Design the curved back of a U-bolt that clamps steel fittings onto a porcelain insulator outdoors.

- It wraps a porcelain cylinder of 31 mm radius, over a rubber lining 1.5 mm thick. The lining is part of a sleeve of 38.5 mm outside radius, which is moulded round the bow.
- It continues into two parallel round steel legs, 7.94 mm in diameter and threaded M8 at their far ends. The legs stand 72 mm apart and start 24 mm past the cylinder's axis, on the fitting's side.
- Each leg pulls with 3.1 kN when its nut is tight.
- Pressure on the rubber, averaged over the cylinder's 62 mm width, must not exceed 9 MPa.
- The plain porcelain between the sheds is 35 mm high.
- It hangs in rain and sun from -40 to +45 °C.
- We need 60,000 a year.

A round rod would press on the rubber along a narrow line, so the bow is flat strip. Over the porcelain it averages 12 mm wide and presses with 6,250 N / (62 × 12 mm), or 8.4 MPa. At 8.5 mm throughout it would reach 11.9 MPa.

The strip is blanked and rolled to a 32.5 mm inside radius, which is the porcelain plus its lining. Its two tails splay by 4° to meet the legs, which stand slightly wider than the arc.

From nearly 13 mm at the crown the strip narrows to 8.5 mm at its ends, just over the leg's diameter, for a butt weld. The strip is 3.42 mm thick, so about 26 mm² of steel meets there. It carries 3,100 N / 26 mm², about 120 MPa, a third of S355's yield.

Zinc flake goes on after welding, so the joint is covered too. At 12 µm it adds 48 µm to the threads' pitch diameter, more than the 28 µm that a usual 6g thread allows. The legs' M8 threads must therefore be cut to 6e, which allows 63 µm and leaves them free, where a thick hot-dip layer would clog them.

The model, in CadQuery:

```python
"""Bow."""

from math import asin, atan2, cos, degrees, hypot, radians, sin
import cadquery as cq

CORE_R = 31
LEG_START = 24
BOW_R, BOW_T, BOW_W, BOW_END_W, LINING = 36, 3.42, 13, 8.5, 1.5  # the sleeve's lining under the bow
SLEEVE_R = 38.5


def polar(length, angle):
    return cq.Vector(length * cos(radians(angle)), length * sin(radians(angle)))


def both_sides(points):
    """Half an outline, completed about the sketch's x axis."""
    return [*[(x, -y) for x, y in points], *reversed(points)]


BOW_MID_R, BOW_END = CORE_R + LINING + BOW_T / 2, cq.Vector(LEG_START, BOW_R)
BOW_SPLAY = degrees(atan2(BOW_R, LEG_START) - asin(BOW_MID_R / hypot(LEG_START, BOW_R)))


def bow_line(offset):
    """End and tangent point of the upper tail, offset outward from the bow's middle line."""
    end = BOW_END + polar(offset, 90 + BOW_SPLAY)
    tangent = polar(BOW_MID_R + offset, 90 + BOW_SPLAY)
    return (end.x, end.y), (tangent.x, tangent.y)


outer_end, outer_tangent = bow_line(BOW_T / 2)
inner_end, inner_tangent = bow_line(-BOW_T / 2)

bow = (
    cq.Workplane("XY")
    .moveTo(*outer_end)
    .lineTo(*outer_tangent)
    .threePointArc((-BOW_MID_R - BOW_T / 2, 0), (outer_tangent[0], -outer_tangent[1]))
    .lineTo(outer_end[0], -outer_end[1])
    .lineTo(inner_end[0], -inner_end[1])
    .lineTo(inner_tangent[0], -inner_tangent[1])
    .threePointArc((-BOW_MID_R + BOW_T / 2, 0), inner_tangent)
    .lineTo(*inner_end)
    .close()
    .extrude(BOW_W, both=True)
)
side_outline = (
    cq.Workplane("XZ")
    .polyline(both_sides([(-SLEEVE_R, BOW_W / 2), (LEG_START, BOW_END_W / 2)]))
    .close()
    .extrude(2 * BOW_R, both=True)
)

result = bow.intersect(side_outline)
```
